Joins four motor leads to four winding ends in the rear of a stepper motor. Origin on the motor axis, y toward the leads, h from the stator's rear face.
- Rests at h = 3.75 on four posts with 1 mm pegs at (±17.6, 9.1) and (±9.1, 17.6). The cap leaves a radius of 1.7 mm round each.
- Leads of 1.3 mm with 0.5 mm conductors arrive at (±1.65, 16.7), each 14° off y and spreading apart, in two layers at h = 3.5 and 4.8, and should not be bent. On the +x side blue is at 3.5 and red at 4.8, on the -x side green and black.
- The lead guide is 6.6 mm wide from y = 16.7 outward, and has 1 mm pegs at (±4.7, 16).
- Winding ends, 0.22 mm wire, come up from beside the posts.
- The cap leaves radius 13.1 to an octagon of 18.6 mm apothem, less screw pads of 4.2 mm radius at (±15.5, 15.5).
- 0.8 A a phase; 100,000 a year.

All connections lie on the lead side, so half a ring is enough. It is routed from FR4, which bears soldering and keeps the joints apart.

The thickness follows from the leads. Their layers are 1.3 mm apart and the conductors 0.5 mm thick, so a 0.8 mm board fits exactly between them. Two leads are soldered flat on each face without a bend. The 0.8 mm is measured over the copper, so the laminate is 0.73 mm. At the pegs, which have no copper, staking takes up the 0.035 mm.

The ring runs from radius 13.6 to an apothem of 18.2 mm, about 0.5 mm clear of the cap. It steps round the screw pads. Ears of 1.35 mm radius reach out to the four posts, and all six peg holes are 1.1 mm for 1 mm pegs. A 7.2 mm bay from y = 16.55 takes the guide. Four notches in the rim, 1.4 mm wide, let the winding ends up to their solder points, which have 0.5 mm holes.

Bare laminate takes no solder and would join nothing, so the board has 35 µm copper on both faces: a pad 1.4 mm wide from y = 14.1 to 16 along each lead, a 1.4 mm pad round each 0.5 mm hole, and a track at least 1 mm wide from each lead to its winding end. The red and black tracks pass between the bore and the guide's pegs on the rear face, and the blue and green ones follow the bore on the front face. All copper keeps 0.3 mm or more from the routed edges. The winding ends are soldered on the rear face and the leads at h = 3.5 on the front one, so the 0.5 mm holes are plated through.

The part in FreeCAD (millimetres):

```python
"""Connection board. z = 0 is its front face, at h = 3.75, and z points to the rear as h does."""

import math
import FreeCAD as App
import Part
from FreeCAD import Vector

FRAME = 42
HOLE_SQUARE = 31
POLES = 8
POLE_PITCH = 360 / POLES
RECESS_R = 2
DEEP_RECESS = 18.7
SCREW_PAD_R = 4.2
POST_OUT = 18.9
POST_SIDE = 6
GUIDE_PLAY = 0.15
COMB_FROM, COMB_W = 16.7, 6.6  # the part of the guide that reaches in over the top coil
GUIDE_PEG = (4.7, 16)
BOARD_T, BOARD_BORE_R, BOARD_PLAY, BOARD_R, EAR_R, PEG_HOLE_D = 0.8, 13.6, 0.5, 0.5, 1.35, 1.1
TAIL_PAD_OUT, TAIL_HOLE_D, TAIL_NOTCH_W = 15.3, 0.5, 1.4  # the holes are plated through, and 0.5 when finished
COPPER_T, HOLE_PAD_D = 0.035, 1.4  # on both faces, within the board's thickness
LEAD_PAD, LEAD_PAD_W, LEAD_PAD_L, LEAD_ANGLE = (2.06, 15.05), 1.4, 1.9, 14
TRACK_EDGES = (0.965, 1.035)  # a track's path is scaled by these from the axis, which makes it at least 1 wide
FRONT_TRACK = [(2.1, 14.8), (11.4, 11.4), (15.1, 6.6)]  # blue, and green on the other side
REAR_TRACK = [(2.2, 14.3), (7, 14.1)]  # red, and black on the other side
Z = Vector(0, 0, 1)


def turned(point, angle):
    return App.Rotation(Z, angle).multVec(Vector(point[0], point[1], 0))


def by_slot(slot, out=POST_OUT):
    """The place beside a slot, on the side of its slanted pole."""
    return turned((out, POST_SIDE), slot * POLE_PITCH) if slot % 2 else turned((out, -POST_SIDE), (slot + 1) * POLE_PITCH)


REAR_POSTS = [by_slot(k) for k in range(POLES // 2)]
GUIDE_PEGS = [Vector(GUIDE_PEG[0], GUIDE_PEG[1], 0), Vector(-GUIDE_PEG[0], GUIDE_PEG[1], 0)]
TAIL_PADS = [by_slot(k, TAIL_PAD_OUT) for k in range(POLES // 2)]  # to the blue, red, black and green lead
BOARD_RIM = DEEP_RECESS - BOARD_PLAY
TAIL_NOTCHES = [(BOARD_RIM, TAIL_PADS[0].y), (TAIL_PADS[1].x, BOARD_RIM), (TAIL_PADS[2].x, BOARD_RIM), (-BOARD_RIM, TAIL_PADS[3].y)]
CORNER_R = RECESS_R - BOARD_PLAY
CORNER_SIDE = (BOARD_RIM - CORNER_R) * math.tan(math.radians(POLE_PITCH / 2))


def line(a, b):
    return Part.LineSegment(a, b).toShape()


def toward(start, end, distance):
    return start + (end - start).normalize() * distance


def slanted_side():
    """The rim along one slanted side of the octagon, drawn with that side facing +x: two ears and a screw pad's recess."""
    pad_r = SCREW_PAD_R + BOARD_PLAY
    pad = Vector(HOLE_SQUARE / math.sqrt(2), 0, 0)
    edges, pad_ends = [], []
    for side in (1, -1):
        corner = Vector(BOARD_RIM - CORNER_R, side * CORNER_SIDE, 0)
        ear = Vector(POST_OUT, side * POST_SIDE, 0)

        # centre of the fillet between the octagon's rounded corner and the ear
        reach_corner, reach_ear = CORNER_R + BOARD_R, EAR_R + BOARD_R
        gap = (ear - corner).Length
        along = (ear - corner).normalize()
        across = Vector(-along.y, along.x, 0) * side
        a = (reach_corner**2 - reach_ear**2 + gap**2) / (2 * gap)
        outer = corner + along * a + across * math.sqrt(reach_corner**2 - a**2)

        # centre of the fillet between the ear and the straight rim
        x = BOARD_RIM + BOARD_R
        inner = Vector(x, side * (POST_SIDE - math.sqrt(reach_ear**2 - (x - POST_OUT)**2)), 0)

        # centre of the rounding between the straight rim and the screw pad's recess
        x = BOARD_RIM - CORNER_R
        lip = Vector(x, side * math.sqrt((pad_r + CORNER_R)**2 - (pad.x - x)**2), 0)

        p0 = corner + turned((CORNER_R, 0), side * POLE_PITCH)
        p1 = toward(corner, outer, CORNER_R)
        p2 = toward(ear, outer, EAR_R)
        p3 = toward(ear, inner, EAR_R)
        p4 = Vector(BOARD_RIM, inner.y, 0)
        p5 = Vector(BOARD_RIM, lip.y, 0)
        p6 = toward(pad, lip, pad_r)
        for centre, r, start, end in (
            (corner, CORNER_R, p0, p1),
            (outer, BOARD_R, p1, p2),
            (inner, BOARD_R, p3, p4),
            (lip, CORNER_R, p5, p6),
        ):
            middle = toward(centre, (start + end) * 0.5, r)
            edges.append(Part.Arc(start, middle, end).toShape())
        edges.append(Part.Arc(p2, ear + Vector(EAR_R, 0, 0), p3).toShape())
        edges.append(line(p4, p5))
        pad_ends.append(p6)
    edges.append(Part.Arc(pad_ends[0], pad - Vector(pad_r, 0, 0), pad_ends[1]).toShape())
    return edges


def rounded_cutter(width, length, x, y):
    """A block with rounded upright edges, through the whole board, with its low corner at x, y."""
    block = Part.makeBox(width, length, BOARD_T + 2, Vector(x, y, -1))
    return block.makeFillet(BOARD_R, [e for e in block.Edges if e.BoundBox.ZLength > 1])


def board_core():
    edges = []
    for angle in (POLE_PITCH, 3 * POLE_PITCH):
        edges += [e.rotated(Vector(0, 0, 0), Z, angle) for e in slanted_side()]
    edges += [
        line(Vector(BOARD_RIM, 0, 0), Vector(BOARD_RIM, CORNER_SIDE, 0)),
        line(Vector(CORNER_SIDE, BOARD_RIM, 0), Vector(-CORNER_SIDE, BOARD_RIM, 0)),
        line(Vector(-BOARD_RIM, CORNER_SIDE, 0), Vector(-BOARD_RIM, 0, 0)),
        line(Vector(-BOARD_RIM, 0, 0), Vector(-BOARD_BORE_R, 0, 0)),
        Part.Arc(Vector(-BOARD_BORE_R, 0, 0), Vector(0, BOARD_BORE_R, 0), Vector(BOARD_BORE_R, 0, 0)).toShape(),
        line(Vector(BOARD_BORE_R, 0, 0), Vector(BOARD_RIM, 0, 0)),
    ]
    outline = Part.Face(Part.Wire(Part.sortEdges(edges)[0]))
    outline.translate(Vector(0, 0, COPPER_T))
    core = outline.extrude(Vector(0, 0, BOARD_T - 2 * COPPER_T))
    core = core.makeFillet(BOARD_R, [e for e in core.Edges if e.BoundBox.ZLength > 0.1 and abs(e.CenterOfMass.y) < 0.01])
    for x, y in TAIL_NOTCHES:  # each winding end comes up through a notch, onto its pad
        core = core.cut(rounded_cutter(TAIL_NOTCH_W, TAIL_NOTCH_W, x - TAIL_NOTCH_W / 2, y - TAIL_NOTCH_W / 2))
    bay_w = COMB_W + 4 * GUIDE_PLAY  # bay for the lead guide
    return core.cut(rounded_cutter(bay_w, FRAME, -bay_w / 2, COMB_FROM - GUIDE_PLAY))


def copper(path, height):
    """The copper of one face: a pad round each small hole, and on each side the pad of a lead and its track."""
    parts = [Part.makeCylinder(HOLE_PAD_D / 2, COPPER_T, place) for place in TAIL_PADS]
    for side in (1, -1):
        pad = Part.makeBox(LEAD_PAD_W, LEAD_PAD_L, COPPER_T, Vector(-LEAD_PAD_W / 2, -LEAD_PAD_L / 2, 0))
        pad.rotate(Vector(0, 0, 0), Z, side * LEAD_ANGLE)
        pad.translate(Vector(side * LEAD_PAD[0], LEAD_PAD[1], 0))
        parts.append(pad)
        out, back = TRACK_EDGES[::side]
        points = [Vector(side * x * out, y * out, 0) for x, y in path]
        points += [Vector(side * x * back, y * back, 0) for x, y in path[::-1]]
        track = Part.Face(Part.makePolygon(points + points[:1]))
        parts.append(track.extrude(Vector(0, 0, COPPER_T)))
    layer = parts[0].multiFuse(parts[1:]).removeSplitter()
    layer.translate(Vector(0, 0, height))
    return layer


board = board_core()
for path, height in ((FRONT_TRACK, 0), (REAR_TRACK, BOARD_T - COPPER_T)):
    board = board.fuse(copper(path, height))
board = board.removeSplitter()
for places, d in ((REAR_POSTS + GUIDE_PEGS, PEG_HOLE_D), (TAIL_PADS, TAIL_HOLE_D)):
    for place in places:
        board = board.cut(Part.makeCylinder(d / 2, BOARD_T + 2, place - Z))

result = board
Part.show(result)
```
